Frames one lit eye in the face of a teaching robot. Datum: outside of the face z = 0, eye centre; z outward.

- Face wall: 2.4 thick, hole of 42.4.
- A loose coloured ring, 48 outside, 42.4 inside, 2.4 thick, lies on the face and must be held there and stay visible.
- Light board: 46 across, 1.6 thick, against the inside of the wall. It has three 2.4 holes on an 18.5 radius, at 90°, 210° and 330°, for 2.2 × 6.5 tapping screws from behind. Its lamps lie inside that circle.
- Diffuser: a disc 35 across, 2 thick, glued in from the front and protected from scratches.
- No screws may show from outside.
- The robot falls on its face.
- 200 a year.

One set of three screws can hold everything if the face is clamped between board and bezel. So the bezel has a 42 mm spigot through the hole, and the board's screws pull it inward. The spigot ends 0.3 mm short of the wall's inside. The board therefore bears on the wall and not on the spigot, and the joint draws tight.

Outside, a 45 mm collar overlaps the inner edge of the coloured ring, and four lugs, 6 mm wide, reach out to its rim. The ring is trapped and shows between them.

A 32 mm bore lets the light through and leaves a 5 mm wall in the spigot, with the screws in its middle. Their holes stop 1.4 mm below the diffuser's seat. That seat is 35.4 mm across and 2.4 mm deep, so the disc lies 0.4 mm below the front edge and the edge takes the scratches.

It is PLA in 0.1 mm layers, printed spigot down, for clean round edges on the face. The collar then overhangs the spigot by 1.5 mm and the lugs by 3 mm, 4.5 mm above the bed, so both are printed on support. Its marks are cleaned off and lie hidden against the coloured ring.

The model, in CadQuery:

```python
"""Eye bezel."""

import math
import cadquery as cq


def sin(degrees):
    return math.sin(math.radians(degrees))


def cos(degrees):
    return math.cos(math.radians(degrees))


WALL = 2.4
PLAY = 0.2
LEAD_IN = 0.4
PILOT_D = 1.7
EYE_D = 48
EYE_T = 2.4
EYE_SPIGOT = 42
EYE_BORE = 32
EYE_HIGH = 7
BEZEL_D = (45, 42.5)
DIFFUSER_D = 35
DIFFUSER_Z = 4.6
EYE_LUG_ANGLES, EYE_LUG_W, EYE_DRAW = range(45, 360, 90), 6, 0.3  # the spigot ends short, so that the board clamps the shell
EYE_SCREW_R = 18.5
EYE_SCREW_ANGLES = (90, 210, 330)

EYE_SCREWS = [(EYE_SCREW_R * cos(a), EYE_SCREW_R * sin(a)) for a in EYE_SCREW_ANGLES]

end = EYE_DRAW - WALL
bezel = (
    cq.Workplane("XZ")
    .polyline([
        (EYE_BORE / 2, end),
        (EYE_SPIGOT / 2 - LEAD_IN, end),
        (EYE_SPIGOT / 2, end + LEAD_IN),
        (EYE_SPIGOT / 2, EYE_T),
        (BEZEL_D[0] / 2, EYE_T),
        (BEZEL_D[0] / 2, EYE_T + 1.5),
        (BEZEL_D[1] / 2, EYE_HIGH - 1),
        (BEZEL_D[1] / 2 - 1, EYE_HIGH),
        (DIFFUSER_D / 2 + PLAY, EYE_HIGH),
        (DIFFUSER_D / 2 + PLAY, DIFFUSER_Z),
        (EYE_BORE / 2, DIFFUSER_Z),
    ])
    .close()
    .revolve(360, (0, 0, 0), (0, 1, 0))
)

# lugs over the accent ring
lug = (
    cq.Workplane("XZ")
    .polyline([
        (BEZEL_D[1] / 2 - 1, EYE_T),
        (EYE_D / 2, EYE_T),
        (EYE_D / 2, EYE_T + 2),
        (BEZEL_D[1] / 2 + 0.5, EYE_HIGH - 0.6),
        (BEZEL_D[1] / 2 - 1, EYE_HIGH - 0.6),
    ])
    .close()
    .extrude(EYE_LUG_W / 2, both=True)
)
for angle in EYE_LUG_ANGLES:
    bezel = bezel.union(lug.rotate((0, 0, 0), (0, 0, 1), angle))

pilot_holes = (
    cq.Workplane("XY", origin=(0, 0, -WALL))
    .pushPoints(EYE_SCREWS)
    .circle(PILOT_D / 2)
    .extrude(5.6)
)

result = bezel.cut(pilot_holes)
```
